- Fills the space on a fixed 25 mm axle between a bevel gear and the side plate of a switch mechanism.
- Datum: the gear's end face. The side plate is 83.5 mm away.
- The gear sits on a hexagon, 34 mm across flats, that ends flush with it. The spacer must keep the gear from sliding off.
- A second gear's shaft points at the axle 30 mm from the datum. Its screw head comes within 22.7 mm of the axle's centre.
- The stack of turning parts on the axle needs 0.4 mm of end play in all, although its lengths add up differently in every unit.
- The gears push away from this part, so it carries little load.
- It runs in dry gas and is never serviced. 160 a year.

With little load, what matters is a good rubbing face and easy trimming. Brass C360 gives both and turns quickly.

The end at the gear is 40 mm in diameter for 4 mm. That covers the hexagon's corners, which are 39.3 mm across, and overlaps the gear by 3 mm at each flat. The rest is 32 mm in diameter, which leaves 6.7 mm to the second gear's screw head.

The bore is 25.2 mm, so the spacer slides freely on the axle. Its nominal length when fitted is 83.4 mm. Tight tolerances on every part of the stack would cost more than one cut, so the fitter measures the stack and faces this spacer to leave 0.4 mm of play.

That cut needs stock. At general tolerances the stack can come out up to about 2.3 mm short, and a spacer turned to 83.4 mm would then leave that much play too many. So it is turned to 86 mm, as the model shows it, which is 0.3 mm more than the shortest stack needs. It is faced at its narrow end, so that the wide end keeps its 4 mm.

The model, in OpenSCAD:

```openscad
// Axle spacer. Its wide end keeps the gear on the sleeve. It is faced on assembly, to leave the whole stack 0.4 of end play.

$fn = 96;

AXLE_D = 25;
CHEEK_X = 225;
PLATE_T = 8;
CAM_T = 10;
TUBE_D = 40;
PLAY = 0.5;
LINK_X = 77.5;
LINK_T = 12;
LEVER_X = LINK_X + LINK_T + PLAY;
INDEX_X = LEVER_X + PLATE_T;
INPUT_X = INDEX_X + CAM_T + PLAY;
END_PLAY = 0.1;
GEAR_L = 25;
AXLE_SPACER_X = INPUT_X + PLATE_T + GEAR_L + END_PLAY;
AXLE_SPACER_D = 32;
STOCK = 2.6;  // left on the narrow end for facing

length = CHEEK_X - AXLE_SPACER_X + STOCK;
bore = AXLE_D / 2 + 0.1;
skin = AXLE_SPACER_D / 2;

rotate_extrude()
    polygon([
        [bore, 0],
        [TUBE_D / 2, 0],
        [TUBE_D / 2, 4],
        [skin, 4],
        [skin, length],
        [bore, length]
    ]);
```
